Design the dark eye panel of a toy robot's head. It closes the window in the face, carries two glowing eye rings and closes the small mouth opening from behind.

Measure from the head's centre: x sideways, z up, depth forward. The head is nearly a ball, 24.2 mm in radius and 24.6 deep.
- Face shell: inner surface 1.9 mm under the ball; outer surface round the window 0.7 mm under it.
- Window: z ±8.4; half width 14.2 at top and bottom, bowed to 16.2 in the middle. That is its size at depth 12; it narrows 0.6° a side forward.
- Mouth: x ±3.2, z −11 to −13.4.
- Eye rings: tubes at x = ±8.7, 11.4 mm outside and 8.4 inside at depth 12.8. Forward of that the outside widens and the bore narrows, each by 0.6° a side. Each has a vertical slot 1.4 mm wide from behind, ending 1.75 mm under the ball.
- A lamp board has its front face at depth 11.
- Screw posts stand on the inside of the face at x ±8, z −12.4 (lamp board) and x ±15, z 12.5 (head halves). They are 5.0 to 5.3 mm across beside the panel.
- The head may be dropped from 850 mm.
- Yearly need: 200,000.

The panel has to sit in the window, yet not be pulled out by a child. It therefore goes in from behind: a raised field fills the window with about 0.1 mm of gap, and a flange 1.4 mm thick bears on the inside of the face. The flange reaches x ±17.2 and z ±9.5, and a tongue runs down to −14.6 to close the mouth with the same piece. Glue between flange and face keeps the panel from being pushed back into the head.

Black PC is chosen for the drop, because the panel is cut through by two large ring slots. The pupils inside those slots would fall out, so two webs 1.2 mm wide hold each one, above and below. They start 1.05 mm behind the panel's face, where the ring's front hides them.

The field is 2.6 mm thick and ends 0.8 mm under the ball, 0.1 behind the face round it. Nothing reaches behind depth 12, which leaves the lamp board 1 mm.

CAD program (CadQuery, mm):

```python
"""Visor."""

import math
import cadquery as cq

HEAD_R = 24.2
HEAD_DEEP = 24.6
HEAD_FULL = 2.2
FACE_SUNK, FACE_WALL = 0.7, 1.9
VISOR_LINE = [(14.2, 8.4), (16.2, 0)]
VISOR_FLANGE = [(17.2, 9.5), (17.2, -9.5), (4.6, -9.5), (4.6, -14.6)]  # it also backs the mouth
EYE_X, EYE_D, PUPIL_D = 8.7, 11.6, 8.2
EYE_WEB = 1.2
EYE_FACE = 1.05
EYE_FOOT = 12.8


def tan(degrees):
    return math.tan(math.radians(degrees))


def both(line):
    """A symmetric outline from its half."""
    return line + [(-u, v) for u, v in reversed(line)]


def fullness(n):
    """How far a curve's handles reach for a section of fullness n: 2 is an ellipse, 5 nearly square."""
    return (8 * 2 ** (-1 / n) - 4) / 3


def skull(inset=0):
    r, deep, k, past = HEAD_R - inset, HEAD_DEEP - inset, fullness(HEAD_FULL), 0.6 + 0.2 * inset
    poles = [(past, -r - past * tan(2)), (-k * deep, k * deep * tan(2) - r), (-deep, -k * r), (-deep, 0)]
    return (
        cq.Workplane("YZ")
        .bezier(poles)
        .lineTo(past, 0)
        .close()
        .revolve(360, (0, 0), (1, 0))
    )


def visor_line(w0, w1, inset):
    """The visor's outline: level above and below, bowed at the sides."""
    (x, z), (bow, _) = VISOR_LINE
    wires = []
    for w, d in ((w0, inset), (w1, inset + (w1 - w0) * tan(0.6))):
        wires.append(
            cq.Workplane("XZ", origin=(0, -w, 0))
            .moveTo(x - d, z - d)
            .threePointArc((bow - d, 0), (x - d, d - z))
            .lineTo(d - x, d - z)
            .threePointArc((d - bow, 0), (d - x, z - d))
            .close()
            .val()
        )
    return cq.Workplane(obj=cq.Solid.makeLoft(wires, True))


def visor_flange(w0, w1):
    return (
        cq.Workplane("XZ", origin=(0, -w0, 0))
        .polyline(both(VISOR_FLANGE))
        .close()
        .extrude(w1 - w0)
        .edges(cq.selectors.BoxSelector((-5, -30, -10), (5, 0, -9)))
        .fillet(2.295)
        .edges("|Y and <Z")
        .fillet(2.07)
        .edges("|Y and (<X or >X)")
        .fillet(3)
    )


def eye_ring(x, play):
    """The ring's tube, which thins toward the lamps."""
    w0, w1 = EYE_FOOT, 26
    outer, inner = (EYE_D - 0.2 + play) / 2, (PUPIL_D + 0.2 - play) / 2
    lean = (w1 - w0) * tan(0.6)
    return (
        cq.Workplane("YZ", origin=(x, 0, 0))
        .polyline([(-w0, inner), (-w0, outer), (-w1, outer + lean), (-w1, inner - lean)])
        .close()
        .revolve(360, (0, 0), (1, 0))
    )


def eye_webs(x):
    """Two webs behind the ring's face hold the pupil."""
    return (
        cq.Workplane("XZ", origin=(x, -10, 0))
        .rect(EYE_WEB + 0.2, 18.2)
        .extrude(16, taper=0.6)
        .intersect(skull(FACE_SUNK + EYE_FACE + 0.1))
    )


def make_visor():
    visor = visor_line(11, 28, 0.09).intersect(skull(FACE_SUNK + 0.1))
    flange = visor_flange(5, 28).intersect(skull(FACE_WALL + 0.06))  # flange behind the face
    behind = cq.Workplane("XZ", origin=(0, -12, 0)).rect(180, 180).extrude(-72)
    visor = visor.union(flange).cut(skull(FACE_WALL + 1.5)).cut(behind)
    for x in (-EYE_X, EYE_X):
        visor = visor.cut(eye_ring(x, 0.2).cut(eye_webs(x)))
    return visor


result = make_visor()
```
